Needed: the threaded end of an adjustable stop, 3,000 a year, which users screw along an air cylinder's M16 x 1.5 rod to set its stroke, and which takes 9 kN when the stop lands. It closes an aluminium tube 45 mm across with a 1.5 mm chamfer; from the tube's end face inward, the tube is tapped M27 x 1.5 for 34 mm. The part must also pass over the rod's smooth 20 mm shank, which may come to within 11.6 mm of that face. Outside, a thin M16 nut jams against it, so it must be held with a spanner meanwhile, and it may stand out at most 16 mm. Dust and frequent resetting are normal.

Steel, because an aluminium thread would wear under daily resetting. 11SMnPb30 cuts clean threads, and zinc keeps off rust.

The M16 thread is 24 mm long, one and a half diameters. It begins at the outer face and ends 10 mm inside the tube, just short of where the shank can come. From there on the bore opens to 21 mm and passes over the shank.

The plug is M27 x 1.5 and 31 mm long, longer than it is thick, which keeps the tube in line with the rod. A flange of 42 mm, 4 mm thick, matches the tube's chamfered face and takes the blow there: 9,000 N / 730 mm² = 12 MPa. So the M27 thread only holds the parts together.

Beyond the flange stand 10 mm with four flats, 30 mm across, for the spanner. Both threads and the flange's face are cut in one chucking, so the tube runs true; the flats are milled last.

CAD program (build123d, mm):

```python
"""Sleeve end."""

from build123d import *

EDGE = 0.3
LEAD = 0.5
THREAD_D = 16
THREAD_LEAD = 1.2
RELIEF_DEPTH, RELIEF_WIDTH = 1.1, 3.15
FLANGE_D, FLANGE_THICK = 42, 4
SPANNER_D, SPANNER_AF, SPANNER_LENGTH = 32, 30, 10
PLUG_D, PLUG_LENGTH = 27, 31  # M27 x 1.5
PLUG_BORE, SETTING_THREAD = 21, 24  # the plug passes over the chromed shank
END_LENGTH = FLANGE_THICK + SPANNER_LENGTH


def half_section(*points):
    """A round piece's half section through (diameter, z) points, to be revolved about z."""
    with BuildSketch(Plane.XZ) as section:
        with BuildLine():
            Polyline(*[(d / 2, z) for d, z in points], close=True)
        make_face()
    return section.sketch


def groove(inner_d, outer_d, start, width):
    return half_section((inner_d, start), (outer_d, start), (outer_d, start + width), (inner_d, start + width))


def spanner_profile():
    return [(SPANNER_D - 2, END_LENGTH), (SPANNER_D, END_LENGTH - 1), (SPANNER_D, FLANGE_THICK), (FLANGE_D - 2 * LEAD, FLANGE_THICK), (FLANGE_D, FLANGE_THICK - LEAD)]


def plug_profile():
    return [(PLUG_D - 2 * THREAD_LEAD, -PLUG_LENGTH), (PLUG_D, THREAD_LEAD - PLUG_LENGTH), (PLUG_D, 0), (FLANGE_D - 2 * EDGE, 0), (FLANGE_D, EDGE)]


def plug_bore_profile():
    floor = END_LENGTH - SETTING_THREAD
    return [(PLUG_BORE + 2 * EDGE, -PLUG_LENGTH), (PLUG_BORE, EDGE - PLUG_LENGTH), (PLUG_BORE, floor), (THREAD_D + 2 * EDGE, floor), (THREAD_D, floor + EDGE)]


with BuildPart() as end:
    revolve(half_section((THREAD_D, END_LENGTH), *spanner_profile(), *plug_profile()[::-1], *plug_bore_profile()))
    chamfer(end.edges().group_by(Axis.Z)[-1].sort_by(SortBy.RADIUS)[0], EDGE)
    revolve(groove(PLUG_D - 2 * RELIEF_DEPTH, FLANGE_D, -RELIEF_WIDTH, RELIEF_WIDTH), mode=Mode.SUBTRACT)
    with BuildSketch(Plane.XY.offset(FLANGE_THICK)):
        Circle(FLANGE_D / 2)
        Rectangle(SPANNER_AF, SPANNER_AF, mode=Mode.SUBTRACT)
    extrude(amount=SPANNER_LENGTH, mode=Mode.SUBTRACT)

result = end.part
```
